Needed 4,000 times a year, this part slides along a horizontal arm of 32 mm square steel tube with R5 corners and carries the upright collar that holds a tyre changer's head. From its centre on the arm's axis, the collar's axis lies 45 mm to one side; the collar is a steel tube, 50 mm in diameter and 58 mm tall, and touches this part's side wall. An M8 clamp stud comes up from below at the centre and presses the arm against the upper wall with about 6 kN, and a force on the head twists the part about the arm with up to 150 N·m or tips it along the arm with up to 310 N·m. The arm carries a powder coat 0.08 mm thick.

The collar's position asks for a side wall 20 mm from the arm's axis, which is a 40 mm square tube. With a 3 mm wall its inside is 34 mm, so it slides on the coated arm with 1.8 mm of play, and the raw bore needs no machining. The square section takes the twist once the play is used up.

At 62 mm long it stands 6 mm past the collar on either side, which leaves room for the weld. Tipping is answered between one end of the upper wall and the stud, 31 mm apart, with 10 kN; whether the lower wall bears that is to be tested. I use S355, since the clamp's 6 kN bends the thin lower wall. That wall would hold only 2.4 turns of M8 thread, so it gets a 9 mm clearance hole, and the thread sits in a tall nut welded underneath. The piece is sawn and drilled, then welded and powder coated.

The part in FreeCAD (millimetres):

```python
"""Square sleeve."""

import FreeCAD as App
import Part
from FreeCAD import Vector

SLEEVE_A, SLEEVE_WALL, SLEEVE_R = 40, 3, 7
SLEEVE_L, BOSS_HOLE = 62, 9


def square_bar(side, r):
    bar = Part.makeBox(side, SLEEVE_L, side, Vector(-side / 2, -SLEEVE_L / 2, -side / 2))
    long_edges = [e for e in bar.Edges if abs(e.tangentAt(e.FirstParameter).y) > 0.9]
    return bar.makeFillet(r, long_edges)


sleeve = square_bar(SLEEVE_A, SLEEVE_R).cut(
    square_bar(SLEEVE_A - 2 * SLEEVE_WALL, SLEEVE_R - SLEEVE_WALL)
)
sleeve = sleeve.cut(Part.makeCylinder(BOSS_HOLE / 2, SLEEVE_A, Vector(0, 0, -SLEEVE_A)))

result = sleeve
Part.show(result)
```
